The motor, pump and oil tank of a lift table sit on a common plate inside its base frame. Two of these parts carry the plate, one under each end, and tie the frame's long sides together.

- Bridge the 740 mm between the side rails, resting on the concrete floor.
- Hold the plate's underside 10 mm above the floor. It is 6 mm thick and 348 mm wide, and is held at each end by two M8 × 16 bolts on 1.6 mm washers, 160 mm to each side of the frame's centreline.
- Carry half of a 50 kg power unit, also when the table hangs from a crane and the floor gives no support.
- At one place, take M4 screws for two cable clips, 195 and 315 mm behind the centreline and 40 mm to the right of the bolts' line. At the other, take an M4 earth screw in the nearer of these positions.
- 600 a year, for dry indoor use.

Lying on the floor, this part hardly works; hanging from a crane, it is a beam. I saw it from 100 × 10 mm S235 flat bar, 740 mm long, and weld it between the rails.

With 25 kg taken at mid-span, the bending stress is 245 × 740 / 4 / 1667 = 27 N/mm², so strength does not set the thickness. The bolts do. Past washer and plate they reach 16 − 7.6 = 8.4 mm down. In 10 mm they stay clear of the concrete, while in an 8 mm bar they would strike it. The threads are tapped straight through, so no nuts are needed where no spanner could reach.

The 100 mm width leaves 8 mm of steel beyond the M4 threads, which stand 40 mm off the middle. The nearer one is 21 mm outside the plate's edge, so clip and earth ring stay accessible.

Both places use the same drilling. One M4 thread stays empty at the earthed end, which is simpler than keeping two parts.

CAD program (CadQuery, mm):

```python
"""Cross flat."""

import cadquery as cq

BASE_W = 900
RAIL = 80
FLAT_W, FLAT_T, FLAT_L, FLAT_X = 100, 10, BASE_W - 2 * RAIL, (-615, -322)
RAIL_SCREW, PLATE_BOLT = 4, 8  # threads for cable clips and earth, and for the power unit
PLATE_Y = (-174, 174)
PLATE_BOLTS = [(x, y) for x in FLAT_X for y in (PLATE_Y[0] + 14, PLATE_Y[1] - 14)]
CLIP_REACH = 11
FLAT_CLIP_X, FLAT_CLIP_Y = -293, (195, 315)
FLAT_TAPS = [(0, y) for _, y in PLATE_BOLTS[:2]]
FLAT_CLIP_TAPS = [(FLAT_CLIP_X + CLIP_REACH - FLAT_X[1], y) for y in FLAT_CLIP_Y]

flat = (
    cq.Workplane("XY")
    .box(FLAT_W, FLAT_L, FLAT_T, centered=(True, True, False))
    .faces(">Z")
    .workplane(origin=(0, 0, FLAT_T))
    .pushPoints(FLAT_TAPS)
    .hole(PLATE_BOLT)
    .pushPoints(FLAT_CLIP_TAPS)
    .hole(RAIL_SCREW)
)

result = flat
```
